Each side of a castor wheel needs a cover that keeps the needle rollers and their cage in the hub and the dirt out. That makes 200,000 a year.

From the wheel's middle plane outwards:
- The hub's ribs end at 13.5 mm.
- A collar of 50 mm bore runs from 13.5 to 15.5 mm.
- Rubber then closes in to a 49 mm opening, up to the wheel's side at 18 mm. This edge can give.
- The hub's boss, 26 mm across, ends at 20 mm.
- The fork's leg stands at 22.5 mm. We want 0.5 mm free there.

A fixed 12 mm sleeve passes through the middle. The cage's end is a ring 13 to 19 mm across, at 19.6 mm. The cover turns with the wheel, may rub on the leg, and must go in by a plain push, without tools or glue.

The rubber edge that can give makes a snap fit possible, so the cap is one PA6 moulding, tough enough to rub on the leg.

Its flat centre is 2 mm thick and bears on the hub's boss, which puts its outer face at 22 mm, 0.5 mm from the leg. The 12.8 mm hole runs 0.4 mm clear of the sleeve and is still smaller than the cage's bore, so the cage cannot escape.

From the centre the cap slopes back to a skirt 48.8 mm across, which enters the 49 mm opening. A barb 0.5 mm high snaps behind the rubber and catches it by 0.4 mm, while the hub's collar centres it within 0.1 mm. The skirt stops 0.2 mm above the hub's ribs, so the boss alone sets the cap's position.

The barb is left out over 25 degrees. The gate sits there on the skirt, 0.6 mm from the collar, so a small stub does not touch.

CAD program (OpenSCAD, mm):

```openscad
// End cap.

$fn = 96;

WHEEL_W = 36;
DRAFT = 0.75;
LEG_GAP = 45;
SIDE = WHEEL_W / 2;
CAP_R = 24.5;
CAP_EDGE = 1;
CAP_FLAT_R = 13;
SIDE_FLOAT = 1;
CAP_WALL = 2;
CAP_HOLE = 12.8;
CAP_PLAY = 0.1;
CAP_Z = (LEG_GAP - SIDE_FLOAT) / 2;
BARB_Z = 15.5;  // each snaps under a lip of the rubber
BARB_H = 0.5;
BARB_LAND = 0.4;
BARB_BACK = 0.15;
GATE_GAP = 25;  // degrees without barb, where the gate is cut flush and its vestige stays clear of the hub
HUB_SIDE = 13.5;
HUB_L = 2 * (CAP_Z - CAP_WALL);

inside = HUB_L / 2;
skirt = CAP_R - CAP_PLAY;
foot = HUB_SIDE + 2 * CAP_PLAY;
lean = tan(DRAFT) * (SIDE - foot);
slope = atan2(CAP_Z - SIDE - CAP_EDGE, skirt - lean - CAP_FLAT_R);
steps = 8;
eps = 0.01;

module section() {
    // The flat top runs into the slope through an arc of radius CAP_FLAT_R.
    arc_x = CAP_FLAT_R - CAP_FLAT_R * tan(slope / 2);
    arc_z = CAP_Z - CAP_FLAT_R;
    polygon(concat(
        [
            [CAP_HOLE / 2, CAP_Z], [CAP_HOLE / 2, inside], [CAP_FLAT_R, inside],
            [skirt - CAP_WALL - lean, SIDE + CAP_EDGE - CAP_WALL * 3 / 4], [skirt - CAP_WALL, foot], [skirt, foot],
            [skirt, BARB_Z + BARB_BACK], [skirt - lean, SIDE + CAP_EDGE],
        ],
        [
            for (i = [steps:-1:0])
                let (a = slope * i / steps)
                [arc_x + CAP_FLAT_R * sin(a), arc_z + CAP_FLAT_R * cos(a)]
        ]
    ));
}

module cap() {
    rotate_extrude() section();
}

module barb() {
    difference() {
        // Rooted halfway into the skirt wall.
        rotate_extrude()
            polygon([
                [skirt - CAP_WALL / 2, foot], [skirt, foot],
                [skirt + BARB_H, BARB_Z - BARB_LAND], [skirt + BARB_H, BARB_Z],
                [skirt, BARB_Z + BARB_BACK], [skirt - CAP_WALL / 2, BARB_Z + BARB_BACK],
            ]);
        translate([0, 0, foot - eps])
            linear_extrude(BARB_Z + BARB_BACK - foot + 2 * eps)
                polygon([
                    [0, 0],
                    2 * CAP_R * [cos(GATE_GAP / 2), -sin(GATE_GAP / 2)],
                    2 * CAP_R * [cos(GATE_GAP / 2), sin(GATE_GAP / 2)],
                ]);
    }
}

union() {
    cap();
    barb();
}
```
